An actuator pushes and pulls on a steel bracket at the heel of a foot tray. The tray's floor is only 2.5 mm aluminium, and bends if loaded in the middle. Design the piece under the floor that carries the force out to the tray's side walls.

Positions are from the ankle axis, x toward the heel, y from the middle:
- the bracket's four M5 studs come down through the floor at (35, ±23) and (49, ±9);
- the floor has four more 5.5 mm holes near the walls, at (36, ±58) and (51, ±58);
- the floor ends at x = 58 and is 143 mm wide over the walls.

The force is 380 N at most, either way. It acts on a pin at x = 80, 44 mm above the floor's underside, along a rod whose top leans 25° toward the toes at one end of travel and 38° toward the heel at the other. The heel strap crosses 8 mm under the floor, with its rear edge at x = 23; nothing else below is closer than 30 mm. Indoor use; 1,200 a year.

I choose a flat bar across the tray, 34 x 136 x 5 mm, laser-cut from aluminium 5052 and tumbled. It needs no bends and no tool.

The thickness comes from bending. Treat the 380 N as a single load midway between the outer screws, 116 mm apart: 380 x 116 / 4 = 11,000 N mm. The weakest section, through one stud hole, is 28.5 mm wide and has 119 mm³, which gives 93 N/mm². The alloy yields at about 160. The same strip 2.5 mm thick would see four times as much and yield. The force passes up to 53 mm from the bar's centre, so some twist comes on top, shared with the tray.

The bar is centred at x = 43, which puts both rows of holes well inside its edges and keeps its front edge, at x = 26, behind the heel strap. All eight holes are 5.5 mm, so that studs and screws drop through. The corners are rounded to 5 mm for the hands that lift the tray.

The model, in build123d:

```python
"""Heel bar. x and y are from the ankle axis and the tray's middle; z = 0 is the bar's underside, and its top lies against the floor."""

from build123d import *

M5_CLEAR = 5.5
HEEL_BAR, HEEL_BAR_X = (34, 136, 5), 43  # it leads the thrust from the heel bracket to the sides of the tray
BAR_SCREWS = [(x, y) for y in (-58, 58) for x in (36, 51)]
HEEL_STUDS = [(x, s * y) for x, y in ((35, 23), (49, 9)) for s in (-1, 1)]

with BuildPart() as bar:
    with BuildSketch():
        with Locations((HEEL_BAR_X, 0)):
            RectangleRounded(*HEEL_BAR[:2], 5)
        with Locations(*BAR_SCREWS, *HEEL_STUDS):
            Circle(M5_CLEAR / 2, mode=Mode.SUBTRACT)
    extrude(amount=HEEL_BAR[2])

result = bar.part
```
